- Guides one end of a spring arbor that swings through 90°, takes its end load, and keeps an O-ring in its groove. One sits below the arbor and one above.
- Arbor journal: 7.95 mm, plated steel, with a shoulder at least 9.2 mm across facing the bush.
- Housing: a 9.55 mm bore in zinc, 3.4 mm deep. The innermost 1.2 mm belongs to an O-ring of 8 × 1.
- Room between the housing's face and the arbor's shoulder: 0.85 mm below, 1.1 mm above.
- The housing's face round the bore: below, the top of a boss 11 mm across; above, the floor of a recess 11.2 mm across.
- Radial load is light; other bearings carry the actuator's air load.
- It must stay in place while the arbor is being fitted.
- Greased, −20 to +80 °C, 500,000 strokes.
- 10,000 a year.

With a light load and a slow swing, a plain plastic bush is enough. Acetal slides well on plated steel, and moulding gives sleeve and flange in one shot.

The sleeve is 2.2 mm long, which fills the bore down to the O-ring's 1.2 mm and closes that groove. It is 9.64 mm outside, a light press of 0.09 mm in the bore. That only has to hold it during assembly, since the arbor's shoulder traps the flange afterwards.

The bore is moulded at 8.2 mm. Even if the whole press fit passes to the inside, about 0.16 mm of play remains on the journal.

The flange is 0.8 mm thick and 11 mm across. It leaves 0.05 mm at the lower shoulder and 0.3 mm at the upper one. The same bush therefore serves both ends, and the arbor cannot bind endwise.

The model, in FreeCAD:

```python
"""Arbor bush. Flanged acetal bush: it guides the arbor, takes its end load and keeps the O-ring in"""

import FreeCAD as App
import Part
from FreeCAD import Vector

LEAD_IN = 0.3
SLEEVE_BORE = 8.2
GLAND_D = 9.55
SLEEVE_LENGTH, SLEEVE_FIT, BUSH_FLANGE_D, BUSH_FLANGE_T = 2.2, 0.09, 11.0, 0.8

inside, outside, flange = SLEEVE_BORE / 2, (GLAND_D + SLEEVE_FIT) / 2, BUSH_FLANGE_D / 2
points = [(inside, -SLEEVE_LENGTH), (outside - 0.2, -SLEEVE_LENGTH), (outside, LEAD_IN - SLEEVE_LENGTH), (outside, 0), (flange, 0),
          (flange, BUSH_FLANGE_T), (inside + LEAD_IN, BUSH_FLANGE_T), (inside, BUSH_FLANGE_T - LEAD_IN)]
profile = Part.Face(Part.makePolygon([Vector(x, 0, z) for x, z in points + points[:1]]))
bush = profile.revolve(Vector(0, 0, 0), Vector(0, 0, 1), 360)

result = bush
Part.show(result)
```
